- Floor of a 220 kg (loaded) mobile robot's frame; 200 a year, indoors.
- Datum: plate centre; x across, y along. Top face 35 mm above the ground; keep 25 mm clear below.
- Frame walls stand on it at x ±205 to 209 and y ±215 to 219.
- Four casters pass through, swivelling about (±195, ±322): 75 mm wheels, 25 mm trail.
- Drive wheels, 160 mm diameter and 40 wide, start at x ±270 on y = 0 and move 10 mm up and down. Their carriers, with their screw heads, dip through from x ±242, within y ±80.
- A camera at the centre looks down.
- M5 screws: battery strap (±165, 86 and 126); camera (12, 54), (-12, -54), with 4 mm dowels at (-12, 54), (12, -54); bumper rails (±293.5, ±150), (±293.5, ±275), (±133, ±419.4).
- A driver must reach M8 screws above (±115, ±240).
- Rails' inner faces: x ±304, y ±451 at the nose, corners R86.

The outline is full of openings but flat, so I laser cut it from 5 mm S235, which welds to the frame walls and holds about six turns of an M5 thread. At 606 x 900 mm it stays 1 mm inside the bumper rails, and its underside is 30 mm above the ground.

The caster openings have a radius of 68 mm, 5.5 more than wheel radius plus trail. They leave a rim only about 4 mm wide at the narrowest place; it closes the outline but should not be counted on for strength. The wheel wells are open to the sides, start at x = 232 and are 190 mm long, which leaves 10 mm beside the carriers' screw heads.

A 70 mm hole gives the camera its view, and four 22 mm holes pass the driver. Four 6.6 mm holes hold the plate for edge chamfering and welding. Threads and dowel holes are finished after welding, so that heat does not shift them.

CAD program (CadQuery, mm):

```python
"""Base plate."""

import math
import cadquery as cq

TURN_R, HALF_W, CORNER_R = 470, 325, 110  # a turning circle with two flats
BUMPER_END = 120
CORNER_ANGLE = 37
PLATE_T = 5
RAIL_T, RAIL_INSET, RAIL_GAP = 3, 18, 1
RAIL_LUG_REACH = 10.5
CASTER_X = 195
CASTER_Y = 322
CASTER_D = 75
CASTER_TRAIL = 25
ACCESS_HOLE = 22
WHEEL_D = 160
ROCKER_X = 250
STRAP_Y = 106
STRAP_FOOT = 175
RISER_X = 115
CLEAR = {3: 3.4, 4: 4.5, 5: 5.5, 6: 6.6, 8: 9}
SIDES = (-1, 1)  # left, right; front, rear


def sin(degrees):
    return math.sin(math.radians(degrees))


def cos(degrees):
    return math.cos(math.radians(degrees))


def four(a, b, about=(0, 0)):
    return [(about[0] + i * a, about[1] + j * b) for j in SIDES for i in SIDES]


def two(a, b=0):
    return [(-a, b), (a, b)]


MOUNT_Y = 240
RISER_HOLES = two(RISER_X, MOUNT_Y)
TOOLING_HOLES = four(185, 180)  # the base plate is screwed to the router's table and the welding jig by these
BRIDGE_HOLES = [(12, 54), (-12, -54)]
BRIDGE_DOWELS = [(-12, 54), (12, -54)]
STRAP_HOLES = four(STRAP_FOOT - 10, 20, (0, STRAP_Y))


def rim(inset):
    """Corners and radii of the base's outline at one end, with short straights between the arcs for the rolls."""
    x, out = HALF_W - inset, TURN_R - inset
    y = (out - x * sin(CORNER_ANGLE)) / cos(CORNER_ANGLE)
    corners = [(x, BUMPER_END), (x, y), (0, out / cos(CORNER_ANGLE)), (-x, y), (-x, BUMPER_END)]
    return corners, [CORNER_R - 3 - inset, TURN_R - 8 - inset, CORNER_R - 3 - inset]


def rail_seats(legs, angles, reach):
    """Points at that reach inward of the rear bumper rail: at those y on both legs, and at those angles round the nose."""
    corners, (_, r, _) = rim(RAIL_INSET + RAIL_T)
    x, centre = corners[0][0], corners[2][1] - r / cos(CORNER_ANGLE)
    x, r = x - reach, r - reach
    return [(side * x, y) for side in SIDES for y in legs] + [(r * sin(a), centre + r * cos(a)) for a in angles]


def both_ends(spots):
    return [(end * x, end * y) for end in SIDES for x, y in spots]


CASTERS = four(CASTER_X, CASTER_Y)
RAIL_LUG_HOLES = rail_seats((150, 275), (-18, 18), RAIL_LUG_REACH)

corners, radii = rim(RAIL_INSET + RAIL_T + RAIL_GAP)

# wheel wells
wells = (
    cq.Workplane("XY")
    .pushPoints(two(ROCKER_X + 42))
    .rect(120, WHEEL_D + 30)
    .extrude(PLATE_T)
    .edges("|Z")
    .fillet(10)
)

plate = (
    cq.Workplane("XY")
    .polyline(both_ends(corners[1:4]))
    .close()
    .extrude(PLATE_T)
    .edges("|Z and (>Y or <Y)")
    .fillet(radii[1])
    .edges("|Z and (>X or <X)")
    .fillet(radii[0])
    .cut(wells)
)

plate = (
    cq.Workplane("XY")
    .add(plate.val())
    .pushPoints(CASTERS)
    .circle(CASTER_D / 2 + CASTER_TRAIL + 5.5)
    .cutThruAll()
    .pushPoints([(0, 0)])
    .circle(35)  # the floor camera's view
    .cutThruAll()
    .pushPoints(BRIDGE_HOLES + STRAP_HOLES + both_ends(RAIL_LUG_HOLES))
    .circle(5 / 2)
    .cutThruAll()
    .pushPoints(BRIDGE_DOWELS)
    .circle(4 / 2)
    .cutThruAll()
    .pushPoints(TOOLING_HOLES)
    .circle(CLEAR[6] / 2)
    .cutThruAll()
    .pushPoints(both_ends(RISER_HOLES))
    .circle(ACCESS_HOLE / 2)  # a straight driver's way to the riser's screws
    .cutThruAll()
)

result = plate
```
